A drag chain with cables follows a carriage along a 7.5 m path beside a machine bed. Four equal troughs, laid end to end, carry and guide it.

1. The chain is 95 mm wide and 50 mm high. Chain and cables weigh up to 5 kg/m.
2. Over half the path, the chain's upper run slides on rails 50 mm high that lie in the trough. It must be guided there too.
3. Brackets 50 mm wide stand under the joints, 1,875 mm apart, with one more under the path's end and one 210 mm in from its start. The troughs are welded to them.
4. The chain's fixed end has two M6 screws, 62 mm apart across the path. They go through the floor into threads in a bracket, 13 mm before a joint.
5. Sag under 1 mm; dusty shop.
6. 480 a year.

The trough is a U folded from 2 mm DC01, 1,875 mm long, so each joint falls on a bracket. All four are alike: each has the two 6.6 mm holes, though only one takes the chain's screws. That saves a second drawing and a second stack of parts.

Inside it is 100 mm wide, which leaves the chain 2.5 mm a side. The walls are 110 mm high over all, 108 mm inside. The upper run on its rails reaches 50 + 50 = 100 mm, so it is still between the walls.

The same walls make the trough stiff. Its section has about 840,000 mm4, and under 20 kg/m, for both runs of the chain, the rails and its own weight, it sags about 0.2 mm between brackets.

The part in FreeCAD (millimetres):

```python
"""Chain trough."""

import FreeCAD as App
import Part
from FreeCAD import Vector

SHEET = 2  # every bend has an inside radius of one thickness
CLEAR = {3: 3.4, 4: 4.5, 5: 5.5, 6: 6.6, 8: 9, 10: 11, 12: 13.5, 16: 17.5}  # ISO 273 medium
TROUGH_L = 1875
TROUGH_W = 104
TROUGH_H = 110
TROUGH_HOLE = TROUGH_L - 13
CHAIN_HOLES = 62


def both(size):
    """The two ends of a size that lies about zero."""
    return (-size / 2, size / 2)


def round_bottom(box, radius):
    """Round the two lower edges that run along x."""
    bottom = box.BoundBox.ZMin + 0.1
    edges = [e for e in box.Edges if e.CenterOfMass.z < bottom and abs(e.CenterOfMass.y) > 1]
    return box.makeFillet(radius, edges)


left, right = both(TROUGH_W)
outside = Part.makeBox(TROUGH_L, TROUGH_W, TROUGH_H, Vector(0, left, 0))
inside = Part.makeBox(TROUGH_L + 2, TROUGH_W - 2 * SHEET, TROUGH_H, Vector(-1, left + SHEET, SHEET))
trough = round_bottom(outside, 2 * SHEET).cut(round_bottom(inside, SHEET))

for y in both(CHAIN_HOLES):
    trough = trough.cut(Part.makeCylinder(CLEAR[6] / 2, SHEET + 2, Vector(TROUGH_HOLE, y, -1)))

result = trough
Part.show(result)
```
